A servo motor's encoder reads a small magnet at the rear end of the shaft. This piece holds the magnet there. Measure from the shaft's last shoulder.

- Shaft: steel stub 5.019 to 5.027 mm across and 5 mm long; the shoulder is 8 mm across.
- Magnet: disc, 10 × 2.5 mm, magnetised across its diameter. It must run true, and the steel mustn't short its field.
- Sensor at 10.9 mm; it works at 1 to 3 mm from the magnet.
- The piece is on the shaft when the rotor is fitted, and has to pass a hole of 14.0 mm.
- 5,500 rpm, up to 100 °C, no slip in either direction.
- 10,000 a year.

Non-magnetic, quick to turn and good in a press fit: that points to brass. C360 runs off a bar lathe, and both bores are cut in one chucking, so the magnet is concentric with the shaft.

The holder is 9 mm long, which puts the magnet's face 1.9 mm from the sensor, near the middle of its range. The pocket is 2.5 mm deep and 10.1 mm across, with 0.05 mm all round for adhesive. Its floor lies 1.5 mm beyond the stub's end, so the magnet never touches steel.

The 5 mm bore, reamed to H7, is 0.007 to 0.027 mm tight on the stub. Heating by 80 K opens it by about 0.004 mm, so it still grips. An outside of 12.4 mm leaves 1.15 mm of wall round the magnet and passes the 14.0 mm hole with 0.8 mm to spare on each side.

The model, in build123d:

```python
"""Target holder. Brass, so that the encoder's magnet stands clear of the steel shaft."""

from build123d import *

LEAD_IN = 0.4
STUB_D = 5
BOND = 0.05
HOLDER_D = 12.4
HOLDER_L = 9
TARGET_D, TARGET_T = 10, 2.5  # 1.9 from the sensor, which takes 1 to 3
ON_Z = (Align.CENTER, Align.CENTER, Align.MIN)


def turned(*profile):
    """A solid of revolution about z through (radius, z) points."""
    with BuildPart() as solid:
        with BuildSketch(Plane.XZ):
            Polygon(*profile, align=None)
        revolve(axis=Axis.Z)
    return solid.part


def bore(d, mouth, floor):
    """A seat from height mouth to height floor, with its lead-in."""
    way = 1 if floor > mouth else -1
    return turned((0, mouth), (d / 2 + LEAD_IN, mouth), (d / 2, mouth + way * LEAD_IN), (d / 2, floor), (0, floor))


with BuildPart() as part:
    Cylinder(HOLDER_D / 2, HOLDER_L, align=ON_Z)
    chamfer(part.edges().sort_by(Axis.Z)[-1], LEAD_IN)
    add(bore(STUB_D, 0, HOLDER_L), mode=Mode.SUBTRACT)
    add(bore(TARGET_D + 2 * BOND, HOLDER_L, HOLDER_L - TARGET_T), mode=Mode.SUBTRACT)

result = part.part
```
